A 17 g motor slides into the neck of a small gearbox, and this piece keeps it pressed home against knocks; bench workers fit it by hand, 120,000 times a year. Distances run forward from the motor's rear face. That face has a round boss 9 mm in diameter and 2.2 mm high. The motor is 15 mm across its flats. From 13.9 mm on, the gearbox neck surrounds it, 17.4 mm thick. Each broad face of the neck has a lug 5 mm wide, 2.2 mm long and 2 mm high, with its square catching face at 20.6 mm. Toward the motor its top 1.1 mm is a 45° ramp, above a square step 0.9 mm high. Two solder tabs stand out of one flat, 5.8 mm to either side of the middle and 3 mm from the rear face; they must stay free for soldering.

To hold the motor without play it has to pull, so it is an elastic U moulded in TPU, 1 mm thick, with a window in each leg that snaps over a lug. The ends of the legs come in about 0.1 mm above the neck and would butt against the 0.9 mm step under each ramp, so the worker lifts each eye by about 1 mm onto the ramp. Pulled forward from there, the leg is spread by the ramp.

The windows are placed 0.4 mm short of the lugs' catching faces. Hooked on, the legs stay stretched by about 2% of their 20 mm and keep the motor seated.

The band is 9.4 mm wide at the motor, so it passes between the solder tabs with about 0.9 mm on each side. Beyond them it widens to 11 mm, which leaves material beside the 5.6 mm windows. A 2.5 mm bar closes each eye.

Across the rear face the band grows into a 13 mm disc with a 9.2 mm hole. The motor's boss sits in it and keeps the strap centred.

The model, in CadQuery:

```python
"""Strap. Lies on the motor's rear face at z = 0, and forward is -z; its eyes hook behind the lugs."""

import math
import cadquery as cq

DRAFT = 0.6
SLOPE = math.tan(math.radians(DRAFT))
PLAY = 0.2
BOX_END = 25.5
COVER_DEPTH = 8.7
NECK_END = 36.7
LUG_X = 30
CAN_D = 20
CAN_AF = 15
CAN_L = 20.3
CAP_L = 4.7
CAP_R = 3
CAP_BOSS = (9, 2.2)
MOTOR_X, MOTOR_PLAY = BOX_END + 0.1, 0.1
STRAP_T, STRAP_W, STRAP_EYE_W, STRAP_BOSS = 1, 9.4, 11, 13
STRAP_WINDOW, STRAP_BAR, STRAP_R = (4.4, 5.6), 2.5, 1.5
STRAP_STRETCH = 0.4  # moulded short, so that it pulls the motor home
CAP_END = CAN_L + CAP_L
STRAP_NECK, STRAP_HOOK = NECK_END - MOTOR_X - CAP_END, LUG_X - MOTOR_X - CAP_END + STRAP_STRETCH


def mirrored(side):
    """The closed outline's points, from those of its right side."""
    return side + [(-x, y) for x, y in reversed(side)]


def strap_room(grown):
    """The room inside the strap's U, grown by so much."""
    neck, end = STRAP_NECK, STRAP_HOOK - STRAP_BAR
    side = [
        (COVER_DEPTH + (neck - end) * SLOPE + grown, end),
        (COVER_DEPTH + grown, neck + 0.5),
        (CAN_AF / 2 + MOTOR_PLAY + grown, grown),
    ]
    return (
        cq.Workplane("XZ")
        .polyline(mirrored(side))
        .close()
        .extrude(STRAP_EYE_W, both=True)
        .edges("|Y and >Z")
        .fillet(CAP_R + grown)
    )


neck, end = STRAP_NECK, STRAP_HOOK - STRAP_BAR
band_side = [
    (STRAP_EYE_W / 2, end),
    (STRAP_EYE_W / 2 - 0.2, neck - 1),
    (STRAP_W / 2 + 0.2, neck + 1),
    (STRAP_W / 2, STRAP_T),
]
band = (
    cq.Workplane("YZ")
    .polyline(mirrored(band_side))
    .close()
    .extrude(CAN_D, both=True)
    .edges("|X and <Z")
    .fillet(STRAP_R)
)
boss = cq.Workplane("XY").circle(STRAP_BOSS / 2).extrude(STRAP_T)
hole = cq.Workplane("XY").circle((CAP_BOSS[0] + PLAY) / 2).extrude(STRAP_T)
window = cq.Workplane("XY", origin=(0, 0, STRAP_HOOK)).box(
    2 * CAN_D, STRAP_WINDOW[1], STRAP_WINDOW[0], centered=(True, True, False)
)

strap = (
    strap_room(STRAP_T)
    .cut(strap_room(0))
    .intersect(band)
    .union(boss)
    .cut(hole)
    .cut(window)
)

result = strap
```
